The free end of a floor robot's brush roller needs a plug that joins the roller's tube to a steel pin. The ABS tube has a 17 mm bore and ends 2 mm inside the roller's end face, which is the datum; a rubber sleeve, 23.6 mm across its body and 40.6 mm over its blades, ends flush with the tube. The pin, 4 mm across and 14 long with a grooved grip, carries a ball bearing between 1.5 and 5.5 mm outside the face, and its tip stands 6.5 mm out. The roller turns at 1,250 rpm, driven from its other end, so this end sees only about 5 N across the axis. Hair, grit and damp reach it. We need 60,000 a year.

With no torque at this end, the plug only has to hold the pin straight and centred. I mould it in ABS, which also bonds well in the tube.

A solid plug of 17 mm would sink as it cools, so I split it into two rings on one flange. The outer collar, 16.96 mm across with a 1.8 mm wall, reaches 9 mm into the tube and centres the plug. The inner hub, 8 mm across, takes the pin.

The pin stops on a floor 7.5 mm inside the face, which leaves the required 6.5 mm outside. Its hole grips over the deepest 2.8 mm and then opens slightly toward the mouth, so the pin starts easily and the core pulls out. The load acts some 10 mm from that grip, a moment of only 50 N mm. The flange is 2 mm thick and 26 mm across, so it covers the ends of the tube and of the sleeve's body; the blades stand out past it.

The part in FreeCAD (millimetres):

```python
"""Roller end plug."""

import math
import FreeCAD as App
import Part
from FreeCAD import Vector

DRAFT = 0.6
TIGHT = 0.06  # by how much a moulded hole is smaller than the bush, bearing or shaft that is pressed into it
GROOVED = 0.02  # the same for a grooved or knurled pin, whose ridges stand 0.1 proud and bite


def drafted(d, start, end, draft=DRAFT):
    """A round post from level start, where it has its size, down to level end; its side leans in by the draft."""
    height = start - end
    r = d / 2
    return Part.makeCone(r, r - height * math.tan(math.radians(draft)), height, Vector(0, 0, start), Vector(0, 0, -1))


def turned(*profile):
    """Revolves the outline (radius, z) about an upright axis."""
    points = [Vector(r, 0, z) for r, z in profile]
    face = Part.Face(Part.makePolygon(points + points[:1]))
    return face.revolve(Vector(0, 0, 0), Vector(0, 0, 1), 360)


def seat(d, floor, mouth):
    """A hole that grips on its first 2.8 mm and opens toward its mouth."""
    r = (d - TIGHT) / 2
    return turned((0, floor), (r, floor), (r, floor + math.copysign(2.8, mouth - floor)), (r + 0.08, mouth), (0, mouth))


ROLLER_TUBE = (20, 1.5)


def roller_plug():
    flange = Part.makeCylinder(13, 2, Vector(0, 0, -2))
    ring = drafted(ROLLER_TUBE[0] - 2 * ROLLER_TUBE[1] - 0.04, -2, -11)
    ring = ring.cut(drafted(13.4, -2, -11, -DRAFT))  # the bore widens toward its open end
    return flange.fuse(ring)


plug = roller_plug()
plug = plug.fuse(drafted(8, -2, -9)).removeSplitter()
plug = plug.cut(seat(4 + TIGHT - GROOVED, -7.5, 0))

result = plug
Part.show(result)
```
